A drone's camera pod hangs from this plate, which rests on four rubber dampers. 1,200 are needed a year.

Measured from the vertical yaw axis:
- The dampers stand at the corners of a 58.8 mm square. Each has an 8 mm neck and a 13.8 mm head, and its groove will be moulded to suit the plate.
- The pod's hub lies underneath, with a rim 46.1 mm across. Its round spigot, 35.8 mm in diameter, must centre the plate.
- The hub has four M2 threads at 21 mm radius, toward the middles of the square's sides.
- Four standoffs for a circuit board stand on top at 21 mm radius, toward the dampers. Their M2 studs are 3 mm long and may stand out at most 0.8 mm below.
- A push on the pod puts up to 90 N, up or down, on one damper.
- It works outdoors and should be light.

Everything lies in one plane, so I cut the plate by laser from 6061 sheet, then drill, tap and countersink it in a jig and paint it. A 50.6 mm disc covers the hub's rim, and four spokes run out to round ears of 8.2 mm radius at the dampers. A full square would only add weight.

The thickness is 2.5 mm, a stock size in 6061-T6; an odd size such as 2.66 mm would have to be milled down from thicker sheet. The dampers' grooves must be moulded to 2.5 mm. The standoffs' studs then stand out 0.5 mm below, inside the 0.8 mm allowed. The spokes taper from about 21 mm at the disc to 14 mm at the ears, since bending grows toward the hub. The weakest section runs through the two nearest hub screws: 90 N at a 26.7 mm lever on 11.4 mm of width gives about 202 MPa, against a yield near 275.

The 36 mm centre hole fits the spigot with 0.2 mm of play. The hub's screws are countersunk, and the standoffs screw into tapped holes between them.

The model, in OpenSCAD:

```openscad
// Upper plate.

$fn = 180;

M2 = 2;
M2_CLEAR = 2.2;
M2_SINK = 4.6;
DAMPER_XY = 29.4;
DAMPER_NECK = 8;
UPPER_T = 2.5;  // stock sheet; the dampers' grooves are moulded to it
UPPER_R = 25.3;
EAR_R = 8.2;
SPOKE_ROOT = 10.3;
SPOKE_TIP = 7.2;
UPPER_HOLE = 36;  // it centres the plate on the yaw hub's spigot
RIM_SCREWS = 21;
FILLET_R = 1.5;
eps = 0.01;

reach = DAMPER_XY * sqrt(2);
root = sqrt(pow(UPPER_R, 2) - pow(SPOKE_ROOT, 2)) - 0.5;
tip = reach - sqrt(pow(EAR_R, 2) - pow(SPOKE_TIP, 2)) + 0.2;

module four(r, first = 45) {
    for (k = [0:3])
        rotate(first + 90 * k)
            translate([r, 0])
                children();
}

module outline() {
    offset(r = -FILLET_R) offset(delta = FILLET_R) {
        circle(UPPER_R);
        four(0)
            polygon([[root, -SPOKE_ROOT], [tip, -SPOKE_TIP], [tip, SPOKE_TIP], [root, SPOKE_ROOT]]);
        four(reach)
            circle(EAR_R);
    }
}

module hole(r) {
    translate([0, 0, -eps])
        cylinder(r = r, h = UPPER_T + 2 * eps);
}

module countersunk_hole(r, sink_r) {
    hole(r);
    // 90 degree countersink
    translate([0, 0, UPPER_T - (sink_r - r)])
        cylinder(r1 = r, r2 = sink_r + eps, h = sink_r - r + eps);
}

difference() {
    linear_extrude(UPPER_T)
        outline();
    hole(UPPER_HOLE / 2);
    four(reach)
        hole(DAMPER_NECK / 2);
    four(RIM_SCREWS, 0)
        countersunk_hole(M2_CLEAR / 2, M2_SINK / 2);
    four(RIM_SCREWS)
        hole(M2 / 2);
}
```
